Holds the bearings of a track sprocket's shaft outside a robot's hull. Distances run outward from the hull's outer face.

- Hull: 8 mm plate with a 76.3 mm hole and four 9 mm holes on a 96 mm circle. Behind it, a gearbox has M8 threads to match and a 67.9 mm spigot that ends 2 mm inside the datum.
- Two 32008 taper roller bearings (40 x 68 x 19), at 6 to 25 and 68 to 87 mm, their cups' backs facing apart. Cups must slide in from the hull's end, clamped by neither hull nor gearbox. A 3 mm ground spacer behind the inner cup sets the end play.
- A 40 x 55 x 8 shaft seal at the outer end.
- The sprocket's face is at 102.5 mm. From 82 mm out, the track's horns pass at a radius of 47 mm.
- Load: up to 5.9 kN across the shaft, 115 mm out, in mud and water.
- 300 a year.

Everything here is round, so the housing is turned from hollow S235 bar, and its four 9 mm holes are drilled in a jig.

One 68 mm H7 bore takes both cups, which keeps them in line. It ends in a shoulder at 87 mm. At the hull's end a groove, 71 mm across and 2.65 wide, holds a circlip behind the spacer, so the bearings' setting does not depend on the flange screws.

The barrel is 80 mm across and 100 mm long. That leaves 7 mm to the horns and 2.5 mm to the sprocket. Its 6 mm wall is enough: at the flange, 5.9 kN × 103 mm = 0.61 kN m, or 25 MPa.

The flange is 112 mm across and 12 thick. A 76 mm spigot, 7 mm long, centres it in the hull and stops short of the plate's inner face, so the gearbox seats on the plate. The seal sits in a 55 mm recess at the outer end.

The model, in CadQuery:

```python
"""Drive housing. z = 0 lies on the hull's side. It reaches in between the track's horns, up to the sprocket. The cups slide in (H7), between its shoulder and a circlip."""

import cadquery as cq

SIDE_T = 8
DRIVE_BEARING = (40, 68, 19)  # 32008 taper rollers, face to face
DRIVE_SEAL = (40, 55, 8)
HOUSING_D, HOUSING_FLANGE_D, HOUSING_FLANGE_T, HOUSING_SPIGOT_D, HOUSING_L, HOUSING_PCD = 80, 112, 12, 76, 100, 96
DRIVE_BEARING_Z = (6, 68)  # outward from the hull's side
DRIVE_CLIP = (71, 2.65, 2.5)  # DIN 472: groove, its width, ring
DRIVE_SPACER_L = 3
DRIVE_PLAY = 0.03
DRIVE_CLIP_Z = DRIVE_BEARING_Z[0] - DRIVE_SPACER_L - DRIVE_PLAY - DRIVE_CLIP[2]
CLEAR = {3: 3.4, 4: 4.5, 5: 5.5, 6: 6.6, 8: 9, 10: 11}
SEAT_FIT = 0.02  # the bore is drawn half of this over the cups, within H7
EDGE = 0.8

bore, seal, start = DRIVE_BEARING[1] + SEAT_FIT / 2, DRIVE_SEAL, 1 - SIDE_T
clip, shoulder = DRIVE_CLIP_Z + DRIVE_CLIP[1], DRIVE_BEARING_Z[1] + DRIVE_BEARING[2]
seal_z = HOUSING_L - seal[2]

# Half section as (radius, z): up the outside, then down the bore
profile = [
    (HOUSING_SPIGOT_D / 2, start),
    (HOUSING_SPIGOT_D / 2, 0),
    (HOUSING_FLANGE_D / 2, 0),
    (HOUSING_FLANGE_D / 2, HOUSING_FLANGE_T),
    (HOUSING_D / 2, HOUSING_FLANGE_T),
    (HOUSING_D / 2, HOUSING_L),
    (seal[1] / 2, HOUSING_L),
    (seal[1] / 2, seal_z),
    (24, seal_z),
    (24, shoulder + 3),
    (30, shoulder + 3),
    (30, shoulder),
    (bore / 2, shoulder),
    (bore / 2, clip),
    (DRIVE_CLIP[0] / 2, clip),
    (DRIVE_CLIP[0] / 2, DRIVE_CLIP_Z),
    (bore / 2, DRIVE_CLIP_Z),
    (bore / 2, start),
]

# Outer corners to chamfer; the circlip groove stays sharp
corners = [
    (HOUSING_SPIGOT_D / 2, start),
    (HOUSING_FLANGE_D / 2, 0),
    (HOUSING_FLANGE_D / 2, HOUSING_FLANGE_T),
    (HOUSING_D / 2, HOUSING_L),
    (seal[1] / 2, HOUSING_L),
    (24, seal_z),
    (24, shoulder + 3),
    (30, shoulder),
    (bore / 2, start),
]


def is_corner(edge):
    return edge.geomType() == "CIRCLE" and any(
        abs(edge.radius() - r) < 1e-3 and abs(edge.Center().z - z) < 1e-3 for r, z in corners
    )


housing = (
    cq.Workplane("XZ")
    .polyline(profile)
    .close()
    .revolve(360, (0, 0, 0), (0, 1, 0))
    .edges()
    .filter(is_corner)
    .chamfer(EDGE)
)

screws = (
    cq.Workplane("XY")
    .polarArray(HOUSING_PCD / 2, 45, 360, 4)
    .circle(CLEAR[8] / 2)
    .extrude(HOUSING_FLANGE_T)
)

result = housing.cut(screws)
```
